The guard door of a concrete drilling robot has a tall opening, so that the minder can watch the bit at work. This pane closes it.

Datum: the middle of the opening, on the inner face of the door's 2 mm aluminium skin.
- Opening: 96 mm wide, 648 mm high.
- Six M4 screws pass through the door at 55 mm to each side, at heights of −331, 0 and +331 mm. A metal frame behind the pane takes their nuts.
- Hinge leaves on the door come to 68 mm from the centreline.
- The pane must stay whole when chips strike it or a hand pushes with 200 N.
- It must not buckle or crack as its temperature changes by 40 °C.
- Clear view; 150 a year.

Chips rule out glass and acrylic, which can shatter. Polycarbonate bends first and stays clear enough to see through.

I take 4 mm sheet. If a 100 mm high strip across the 96 mm opening carries the whole 200 N, it sees 4,800 N mm on a section modulus of 267 mm³, or 18 MPa. Polycarbonate yields at about 60 MPa.

The pane is 124 × 676 mm, a lap of 14 mm all round, which puts the screws in the middle of the lap and leaves 6 mm to the hinge leaves. Over the 662 mm between the outer screws, 40 °C changes its length by about 1.1 mm more than the aluminium's. The holes are therefore 5.5 mm, with 0.75 mm round each screw. Corners are rounded to 6 mm. Routing from sheet needs no tool of its own.

CAD program (FreeCAD, mm):

```python
"""Window, drawn in place in the shut door: y runs inward from the skin's outer face, z up from the floor.
The datum, the middle of the opening on the skin's inner face, is at (0, 2, 514)."""

import FreeCAD as App
import Part
from FreeCAD import Vector

SKIN = 2
WINDOW_X, WINDOW_Z, WINDOW_LAP, PANE = 48, (190, 838), 14, 4
Y = Vector(0, 1, 0)


def around(middle, half):
    return middle - half, middle + half


PANE_HOLES = [(x, z) for x in around(0, WINDOW_X + WINDOW_LAP / 2) for z in (WINDOW_Z[0] - 7, sum(WINDOW_Z) / 2, WINDOW_Z[1] + 7)]

part = Part.makeBox(
    2 * (WINDOW_X + WINDOW_LAP),
    PANE,
    WINDOW_Z[1] - WINDOW_Z[0] + 2 * WINDOW_LAP,
    Vector(-WINDOW_X - WINDOW_LAP, SKIN, WINDOW_Z[0] - WINDOW_LAP),
)
part = part.makeFillet(6, [e for e in part.Edges if abs(e.BoundBox.YLength - PANE) < 0.01])
part = part.cut([Part.makeCylinder(5.5 / 2, PANE, Vector(x, SKIN, z), Y) for x, z in PANE_HOLES])

result = part
Part.show(result)
```
